This is the upper cover of a robot's bridge. It hides lights and cables and carries the emergency stop button.

Datum: the middle of the lower cover's rim; x across, z up (mm).
- The rim is 540 x 152 with 24 corners, and the two covers should look like one body.
- Six bosses, 14 in diameter, stand on a beam inside and are bonded to this part's ceiling. They lie at x ±120, y ±42 and at x -178, y ±24. Their length can be chosen.
- The button sits on top at x -178, y 0. It is of the 22 mm panel pattern of IEC 60947-5-1: hole 22.3, notch 3.2 wide, 24.1 over all. Its collar is 41 wide, and it reaches 18 below the panel's face.
- A blow of 200 N may land on the button.
- Indoor use, wiped often. 300 a year.

At 300 a year a large thin cover is vacuum formed. I use ABS sheet, which draws to about 2.6 mm here, and trim it by router.

The cap starts 0.5 mm above the lower rim with the same outline. After a short upright band it slopes in to a flat crown at z = 33, which is 488 x 110 mm before its edge is rounded. The slope lets the part off its mould. The crown stays wide enough for the outer bosses, whose edges reach y = ±49. Its height also leaves room for the button's 18 mm of depth.

The blow must not rest on thin plastic. The button's collar reaches 20.5 mm from its axis, and the two nearest bosses begin at 17 mm, so the force goes through the sheet straight into them.

The hole has a notch of the standard width, which keeps the button from turning when it is twisted free. Its straight sides end at the standard 24.1 mm. The round end that the router leaves goes 1.6 mm further, to 25.7 mm over all, so that a square key fits; the collar covers it.

The model, in FreeCAD:

```python
"""Bridge cap. Here z counts from the floor: the lower cover's rim lies at z = 971."""

import FreeCAD as App
import Part
from FreeCAD import Vector

BRIDGE_SEAM = 971
BRIDGE_GAP = 0.5
BRIDGE_KNEE = 979
BRIDGE_TOP = 1004
BRIDGE = (540, 152, 24)
CROWN = (488, 110, 14)
BRIDGE_EDGE_R = 5
CAP_WALL = 2.6
STOP_X = -178
STOP_HOLE = 22.3
STOP_NOTCH = (3.2, 24.1)


def rounded(length, width, radius, inset=0.0):
    r = radius - inset
    x, y = length / 2 - radius, width / 2 - radius
    corners = [(x, y, 0), (-x, y, 90), (-x, -y, 180), (x, -y, 270)]
    arcs = [Part.makeCircle(r, Vector(cx, cy, 0), Vector(0, 0, 1), a, a + 90) for cx, cy, a in corners]
    top = Part.makeLine(Vector(x, y + r, 0), Vector(-x, y + r, 0))
    left = Part.makeLine(Vector(-x - r, y, 0), Vector(-x - r, -y, 0))
    bottom = Part.makeLine(Vector(-x, -y - r, 0), Vector(x, -y - r, 0))
    right = Part.makeLine(Vector(x + r, -y, 0), Vector(x + r, y, 0))
    return Part.Wire([arcs[0], top, arcs[1], left, arcs[2], bottom, arcs[3], right])


def slot(length, width, place=(0, 0)):
    r = width / 2
    x = length / 2 - r
    outline = Part.Wire([
        Part.makeLine(Vector(-x, -r, 0), Vector(x, -r, 0)),
        Part.Arc(Vector(x, -r, 0), Vector(x + r, 0, 0), Vector(x, r, 0)).toShape(),
        Part.makeLine(Vector(x, r, 0), Vector(-x, r, 0)),
        Part.Arc(Vector(-x, r, 0), Vector(-x - r, 0, 0), Vector(-x, -r, 0)).toShape(),
    ])
    return Part.Face(outline).translated(Vector(place[0], place[1], 0))


def hull(rows, blends=()):
    """A solid ruled through (z, wire) rows, with a blend (z, radius) on the level edges named."""
    body = Part.makeLoft([wire.translated(Vector(0, 0, z)) for z, wire in rows], True, True)
    for z, radius in blends:
        body = body.makeFillet(radius, [e for e in body.Edges if all(abs(v.Z - z) < 0.01 for v in e.Vertexes)])
    return body


def bridge_cap_body(wall=0, past=0):
    knee = BRIDGE_KNEE - wall * 0.4
    rows = [
        (BRIDGE_SEAM + BRIDGE_GAP - past, rounded(*BRIDGE, wall - past / 19)),
        (knee, rounded(*BRIDGE, wall + 0.4)),
        (BRIDGE_TOP - wall, rounded(*CROWN, wall * 0.42)),
    ]
    return hull(rows, [(BRIDGE_TOP - wall, BRIDGE_EDGE_R + 1 - wall)])


def stop_notch():
    """Keeps the button from turning when it is twisted free."""
    width, over_all = STOP_NOTCH
    reach = over_all - STOP_HOLE / 2 + width / 2
    return slot(reach, width, (STOP_X + reach / 2, 0))


cap = bridge_cap_body().cut(bridge_cap_body(CAP_WALL, 1))
# 22 mm panel hole with its notch, IEC 60947-5-1
cap = cap.cut(Part.makeCylinder(STOP_HOLE / 2, 2 * CAP_WALL, Vector(STOP_X, 0, BRIDGE_TOP - 2 * CAP_WALL)))
cap = cap.cut(stop_notch().translated(Vector(0, 0, BRIDGE_TOP)).extrude(Vector(0, 0, -2 * CAP_WALL)))

result = cap
Part.show(result)
```
